- Two tension springs of a wire-driven robot hook onto this part, one at each end. It sits on the face of a 4 mm aluminium bridge.
- Datum: the middle of the bridge's face, x along the pull. The bridge is 44 mm wide in x and has two 3.4 mm holes at x = ±7.
- A circuit board covers x = ±21 mm, with its underside 12 mm above the face.
- The springs hook on at x = ±27, 12.5 mm above the face, and pull outwards at 45°, swinging up to 40° either way. Hook wire is 0.8 mm, and a 0.8 mm cord is tied at the same point.
- Load: 15 N from each spring. If a winch overruns, the cord can bring about 100 N.
- Dry indoor use. Quantity: four a year.

The springs must clear the board, so the hooking points lie 6 mm outside its edge. A strip of 2 mm 304 sheet reaches them from under the board. It is laser-cut and bent up 45° at each end with a 2 mm inside radius, so each ear points along its spring's usual pull. One strip for both ends needs only two screws, and the outward pulls largely cancel in it.

The ears taper from 10 to 7 mm and end in a 3 mm eye, which takes both hook and cord. Square laser-cut edges could cut the cord when it snaps taut with about 100 N, so the eye is rounded to 0.5 mm on both faces, and polished before a cord is tied on. Stainless needs no coating that the moving hook would wear off.

At the edge of the screw head a 15 N pull, at the worst swing, gives about 36 MPa. The 100 N overrun gives 61 MPa in line with the ear, but about 240 MPa at the end of the swing, above the sheet's yield of roughly 210. An ear could then bend. I accept that for a fault, since the strip is cheap to replace.

CAD program (FreeCAD, mm):

```python
"""Spring anchor."""

import math

import FreeCAD as App
import Part
from FreeCAD import Vector

M3_CLEAR = 3.4
ANCHOR_T, ANCHOR_W, ANCHOR_SCREW = 2, 10, 7
ANCHOR_EYE, ANCHOR_EYE_D, ANCHOR_TIP = (27, 12.5), 3, 3.5
ANCHOR_EYE_ROUND = 0.5  # on both faces, then polished, so that the cord is not cut
ANCHOR_BEND, ANCHOR_BEND_R = 45, 2
ANCHOR_SCREWS = [(-ANCHOR_SCREW, 0), (ANCHOR_SCREW, 0)]
ANCHOR_RISE = (ANCHOR_EYE[1] - ANCHOR_T / 2) / math.sin(math.radians(ANCHOR_BEND))  # knee to eye, along the tongue
ANCHOR_KNEE = ANCHOR_EYE[0] - ANCHOR_RISE * math.cos(math.radians(ANCHOR_BEND))
ANCHOR_SETBACK = (ANCHOR_BEND_R + ANCHOR_T / 2) * math.tan(math.radians(ANCHOR_BEND / 2))
ANCHOR_BASE, ANCHOR_TONGUE = ANCHOR_KNEE - ANCHOR_SETBACK, ANCHOR_RISE - ANCHOR_SETBACK


def tongue_outline():
    a = Vector(0, -ANCHOR_W / 2, 0)
    b = Vector(ANCHOR_TONGUE, -ANCHOR_TIP, 0)
    c = Vector(ANCHOR_TONGUE, ANCHOR_TIP, 0)
    d = Vector(0, ANCHOR_W / 2, 0)
    tip = Vector(ANCHOR_TONGUE + ANCHOR_TIP, 0, 0)
    return Part.Wire([
        Part.LineSegment(a, b).toShape(),
        Part.Arc(b, tip, c).toShape(),
        Part.LineSegment(c, d).toShape(),
        Part.LineSegment(d, a).toShape(),
    ])


knee, knee_dir = Vector(ANCHOR_BASE, 0, ANCHOR_T + ANCHOR_BEND_R), Vector(0, -1, 0)

base = Part.makeBox(2 * ANCHOR_BASE, ANCHOR_W, ANCHOR_T, Vector(-ANCHOR_BASE, -ANCHOR_W / 2, 0))

end = Part.Face(Part.makePolygon([
    Vector(ANCHOR_BASE, -ANCHOR_W / 2, 0),
    Vector(ANCHOR_BASE, ANCHOR_W / 2, 0),
    Vector(ANCHOR_BASE, ANCHOR_W / 2, ANCHOR_T),
    Vector(ANCHOR_BASE, -ANCHOR_W / 2, ANCHOR_T),
    Vector(ANCHOR_BASE, -ANCHOR_W / 2, 0),
]))
bend = end.revolve(knee, knee_dir, ANCHOR_BEND)

tongue = Part.Face(tongue_outline()).extrude(Vector(0, 0, ANCHOR_T))
tongue = tongue.cut(Part.makeCylinder(ANCHOR_EYE_D / 2, ANCHOR_T + 2, Vector(ANCHOR_TONGUE, 0, -1)))
tongue = tongue.translated(Vector(ANCHOR_BASE, 0, 0)).rotated(knee, knee_dir, ANCHOR_BEND)

arms = [bend, tongue]
arms += [s.rotated(Vector(0, 0, 0), Vector(0, 0, 1), 180) for s in arms]
anchor = base.multiFuse(arms).removeSplitter()

for x, y in ANCHOR_SCREWS:
    anchor = anchor.cut(Part.makeCylinder(M3_CLEAR / 2, ANCHOR_T + 2, Vector(x, y, -1)))

eye_edges = [e for e in anchor.Edges if isinstance(e.Curve, Part.Circle) and abs(e.Curve.Radius - ANCHOR_EYE_D / 2) < 0.01]
anchor = anchor.makeFillet(ANCHOR_EYE_ROUND, eye_edges)

result = anchor
Part.show(result)
```
